Behind the belt drive of a roller brush, a back member ties the upper shaft's bearing to the brush's and carries the belt's cover; 450 are needed a year, for wet outdoor use. With the brush axis as datum and z up, the brush's 12 mm stub passes through at 0 and its bearing is held by two M8 screws at x = ±38 mm, all of which move 8 mm up and 2 mm down to set the belt, and the brush with its stub must drop out downward. The upper shaft, 12 mm, passes at z = 175 with M5 bolts at x = ±24, and its bearing, 28 mm outside, lies flush against the back face, which must keep the outer ring in; the head's closed end wall lies flat behind up to z = 117; the cover, of 1.21 mm sheet, is 102 mm wide outside, from z = −42 to 225 with 21 mm corner cuts, and its M4 screws enter from both sides at z = 88, 15 mm out from the back face. The belt draws the shafts together with 400 N.

The part is a flat plate with two tabs, so it is laser cut from 3.04 mm 5052, folded and powder coated.

A 30 mm hole at the brush axis lets the 12 mm stub rise by 8 mm with 1 mm to spare. A 16 mm slot runs from it down through the lower edge, and the brush drops out that way. The M8 screws have upright slots with the same travel of 8 up and 2 down.

At the top, a 23 mm hole clears the shaft, yet laps the bearing's 28 mm outer ring by 2.5 mm all round and keeps it in. Two 5.5 mm holes take the bearing's bolts.

Between the two axes a window of 60 by 84 mm saves mass. It ends at z = 114, so the end wall behind closes it. At the tab reliefs each flank is still 11.7 mm wide. 400 N over two flanks is under 6 MPa of direct stress.

The outline sits 0.6 mm inside the cover. A tab folded up on each side meets the cover's wall, and a clinch nut in it takes the cover's M4 screw.

The part in OpenSCAD (millimetres):

```openscad
// Case plate.
// The belt case's back, with a tab on each side for the cover and a slot for the brush's stub. The bearing's screws slide in it to set the belt.
// Drawn lying down, with the brush axis at the origin: y is the brief's z, and z goes out from the back face toward the belt.

$fn = 96;
eps = 0.01;

T_SKIN = 1.21;
T_FRAME = 3.04;
CLEAR_M5 = 5.5;  // ISO 273 medium
CLEAR_M8 = 9;
CLINCH_HOLE_M4 = 5.4;
BRUSH_Z = 64;
HOUSING_SCREW_X = 38;
STUB_SLOT = 16;
SHAFT_Z = 175;
BELT_SET = [-2, 8];  // a driven brush bearing goes up to free the belt, and down to tighten it
TUBE_CIRCLE = 48;
CASE_W = 102;
CASE_Z = [-42, 225];
CASE_CHAMFER = 21;
CASE_SCREW_Z = 88;
CASE_SCREW_Y = 15;

CORNER_R = 2;
TAB_H = 17;  // flat height, above the bend
root = CASE_W / 2 - T_SKIN - 2 * T_FRAME;  // where the tabs' bends start
low = CASE_SCREW_Z - 15;
high = CASE_SCREW_Z + 15;

// An oblong with its four corners cut off, counter-clockwise.
function chamfered(x0, x1, y0, y1, dx, dy) = [
    [x0, y0 + dy], [x0 + dx, y0], [x1 - dx, y0], [x1, y0 + dy],
    [x1, y1 - dy], [x1 - dx, y1], [x0 + dx, y1], [x0, y1 - dy]
];

function arc(centre, r, from, to, steps = 24) = [
    for (i = [0:steps])
        let (a = from + (to - from) * i / steps)
            centre + r * [cos(a), sin(a)]
];

module case_outline(inset) {
    offset(delta = -inset)
        polygon(chamfered(-CASE_W / 2, CASE_W / 2, CASE_Z[0], CASE_Z[1], CASE_CHAMFER, CASE_CHAMFER));
}

// Room for a tab, with a relief at each end of its bend.
module notch() {
    polygon([
        [CASE_W, low - 3], [root - 2, low - 3], [root - 2, low], [root, low],
        [root, high], [root - 2, high], [root - 2, high + 3], [CASE_W, high + 3]
    ]);
}

module window(length, width, radius) {
    offset(r = radius)
        square([length - 2 * radius, width - 2 * radius], center = true);
}

// An upright slot; travel: from where to where its screw goes.
module slot(d, travel) {
    hull()
        for (y = travel)
            translate([0, y]) circle(d = d);
}

module plate() {
    linear_extrude(T_FRAME)
        difference() {
            offset(r = CORNER_R) offset(delta = -CORNER_R)
                case_outline(T_SKIN + 0.6);
            for (side = [0, 1])
                mirror([side, 0]) notch();
            circle(d = 30);
            translate([-STUB_SLOT / 2, -BRUSH_Z]) square([STUB_SLOT, BRUSH_Z]);
            translate([0, SHAFT_Z]) circle(d = 23);
            translate([0, 72]) window(60, 84, 12);  // shut by the hood's end plate
            for (s = [-1, 1]) {
                translate([s * HOUSING_SCREW_X, 0]) slot(CLEAR_M8, BELT_SET);
                translate([s * TUBE_CIRCLE / 2, SHAFT_Z]) circle(d = CLEAR_M5);
            }
        }
}

// A tab bent up from the plate, at an inside radius of the sheet's thickness.
module tab() {
    hinge = [root, 2 * T_FRAME];
    top = 2 * T_FRAME + TAB_H;
    translate([0, high, 0]) rotate([90, 0, 0])
        linear_extrude(high - low)
            polygon(concat(
                [[root - 1, 0]],
                arc(hinge, 2 * T_FRAME, -90, 0),
                [[root + 2 * T_FRAME, top], [root + T_FRAME, top]],
                arc(hinge, T_FRAME, 0, -90),
                [[root - 1, T_FRAME]]
            ));
}

difference() {
    union() {
        plate();
        for (side = [0, 1])
            mirror([side, 0, 0]) tab();
    }
    translate([0, CASE_SCREW_Z, CASE_SCREW_Y]) rotate([0, 90, 0])
        cylinder(d = CLINCH_HOLE_M4, h = CASE_W + 2 * eps, center = true);
}
```
